A small motor's rotor turns on this shaft at up to 4,500 rpm and gives 0.15 N m at stall to a pinion at its front. From the rotor core's rear face, the core (3.15 mm bore) runs 30 mm forward, a commutator (3.2 mm bore) 18.4 mm back, the front bush (3.2 mm bore up to 40.9) lies from 36.6 to 41.3 and the pinion (2.93 mm bore) from 42.2 to 46.7, with nothing allowed past 47; the rear bush, also 3.2 mm up to 23.4, lies from 19.1 to 23.8 behind, inside an end cap that finishes at 24.1. The pinion goes on last, with the motor already closed, so the shaft must be supported from behind while it is pressed. Yearly need: 100,000.

The bushes need a hard, smooth journal, and the volume favours a blank made without cutting. The shaft is headed from stainless 420, knurled, hardened and ground.

One diameter, 3.17 mm, serves almost the whole length: it runs with 0.03 mm of clearance in the bushes and presses 0.02 mm into the core. The last 4.5 mm steps down to 3.0 mm over the crests of a knurl. That passes freely through the core and front bush, so it scratches neither, and still presses 0.07 mm into the pinion. Stall torque puts 16 x 150 / (π x 3³) = 28 MPa of shear in this section, taken over the crests. The knurl's roots are thinner: 0.1 mm deep, they would leave 2.8 mm and raise it to 35 MPa, still little for hardened 420.

The total length is 71.8 mm. The rear end stands 1 mm out of the end cap, where an anvil can take the pinion's pressing force. Both ends have 0.3 mm chamfers.

The model, in build123d:

```python
"""Motor shaft, drawn forward along z from its rear end at z = 0. The rotor core's rear face lies at z = 25.1."""

from build123d import *

SHAFT_D = 3.17
SHAFT_L = 71.8
SHAFT_CHAMFER = 0.3
KNURL_D = 3
PINION_W = 4.5


def turned(points):
    """A solid of revolution about z from (radius, z) corners; a third number rounds the corner."""
    with BuildPart() as body:
        with BuildSketch(Plane.XZ) as section:
            Polygon(*[p[:2] for p in points], align=None)
            for r, z, radius in (p for p in points if len(p) == 3):
                fillet(section.vertices().sort_by_distance((r, z, 0))[0], radius)
        revolve(axis=Axis.Z)
    return body.part


r, seat, c, step = SHAFT_D / 2, KNURL_D / 2, SHAFT_CHAMFER, SHAFT_L - PINION_W

result = turned([(0, 0), (r - c, 0), (r, c), (r, step - c), (seat, step), (seat, SHAFT_L - c), (seat - c, SHAFT_L), (0, SHAFT_L)])
```
